The bottom edge of an outdoor switchgear cabinet, below a pair of doors, stands on a concrete pad. Measure x inward from the cabinet's outer face, y from its middle (positive to the right, seen from outside), z from the pad (mm).
- Pad anchors: 1/2 in, at x 38.1 and y 0, ±457.2, ±914.4, out of a vandal's reach.
- Base sides: inner faces at y ±1,013.
- Side walls: feet at z 70, from x 54 inward and |y| 957 outward.
- Doors: lower edges at z 73, rims back to x 54. Neither rain nor a probing wire may pass straight in below them.
- Door stop: 80 wide about y 0, standing on z 70 from x 54 inward.
- Latch rod: 5 x 20, drops to z 50 at x 29.5, y -178, and sways 2 along y.
- Door tabs: 28 wide, swing in at y ±700, undersides at z 76.
- -30 to 40 °C.
- 300 a year.

This edge has to hold five anchors, catch a latch rod and cover the gap under the doors. I cut it from 3 mm S235 sheet, fold it, and weld and paint it with the cabinet's shell.

It is a channel 70 mm high with 62 mm flanges. The web faces outward, so the anchor nuts can be reached only from inside. Holes of 14.2 mm take the 12.7 mm anchors.

The upper flange ends in a lip 16 mm high. It stands 5 mm behind the door rims and overlaps their lower edges by 13 mm, so there is no straight way in. The lip is interrupted for 81 mm at the door stop and ends 0.5 mm short of the walls. Two notches, 36 mm wide, let the door tabs in. They sit 2 mm toward the middle, because a tab moves that way as its door opens.

The rod's slot is 6.5 x 34 mm: 0.75 mm of play on each face, and 7 mm at each edge for the sway.

The part in FreeCAD (millimetres):

```python
"""End sill.

The origin is in the middle of the web's outer face, 35 above the pad; x points out of the cabinet, so that places inward are negative.
"""

import FreeCAD as App
import Part
from FreeCAD import Vector

SHEET = 3
HALF = 1016  # half the footprint, both ways
SILL_H = 70
FLANGE = 62
SILL_LIP = 16
DOOR_STOP_W = 80
ANCHOR_D, ANCHOR_IN = 14.2, 38.1
END_ANCHORS = (-914.4, -457.2, 0, 457.2, 914.4)
WALL_DEPTH = 59
INSIDE_Y = HALF - WALL_DEPTH
DOOR_GAP = 3
HANDLE_Y = -178
LATCH_IN = 26.5
LATCH_T = 5
LATCH_X = HALF - LATCH_IN - 0.5 - LATCH_T / 2
STAY_DOOR = (935, 700)
STAY_Z = SILL_H + DOOR_GAP + SHEET


def block(x, y, z):
    """A box between two values on each axis."""
    spans = [sorted(s) for s in (x, y, z)]
    return Part.makeBox(*(s[1] - s[0] for s in spans), Vector(*(s[0] for s in spans)))


def round_bends(shape, radius, corners):
    """Rounds the edges along y whose middles are at the corners (x, z)."""
    middles = [Vector(x, 0, z) for x, z in corners]
    edges = [e for e in shape.Edges if any(e.CenterOfMass.distanceToPoint(m) < 1e-3 for m in middles)]
    return shape.makeFillet(radius, edges)


def end_channel(height, lip):
    """The flange toward the doors, above, ends in a lip between the jambs; the door stop fills its gap."""
    top = height / 2
    section = [
        (-FLANGE, -top),
        (0, -top),
        (0, top),
        (SHEET - FLANGE, top),
        (SHEET - FLANGE, top + lip),
        (-FLANGE, top + lip),
        (-FLANGE, top - SHEET),
        (-SHEET, top - SHEET),
        (-SHEET, SHEET - top),
        (-FLANGE, SHEET - top),
    ]
    points = [Vector(x, SHEET - HALF, z) for x, z in section]
    face = Part.Face(Part.makePolygon(points + points[:1]))
    channel = face.extrude(Vector(0, 2 * (HALF - SHEET), 0))
    # bent at an inside radius of one sheet thickness
    channel = round_bends(channel, 2 * SHEET, [section[1], section[2], section[6]])
    channel = round_bends(channel, SHEET, [section[3], section[7], section[8]])
    stop = (DOOR_STOP_W + 1) / 2
    for span in ((-stop, stop), (INSIDE_Y - 0.5, HALF), (0.5 - INSIDE_Y, -HALF)):
        channel = channel.cut(block((-FLANGE, 2 * SHEET - FLANGE), span, (0, height)))
    return channel


part = end_channel(SILL_H, SILL_LIP)

for y in (2 - STAY_DOOR[1], STAY_DOOR[1] - 2):  # the stays' tabs fill these notches
    part = part.cut(block((-FLANGE, 0), (y - 18, y + 18), (STAY_Z - 1 - SILL_H / 2, SILL_H)))

for y in END_ANCHORS:
    part = part.cut(Part.makeCylinder(ANCHOR_D / 2, SILL_H, Vector(-ANCHOR_IN, y, -SILL_H)))

latch_w, latch_l = LATCH_T + 1.5, 34
window = Part.makeBox(latch_w, latch_l, SILL_H, Vector(LATCH_X - HALF - latch_w / 2, HANDLE_Y - latch_l / 2, 0))
window = window.makeFillet(1, [e for e in window.Edges if e.BoundBox.ZLength > SILL_H / 2])
part = part.cut(window)

result = part
Part.show(result)
```
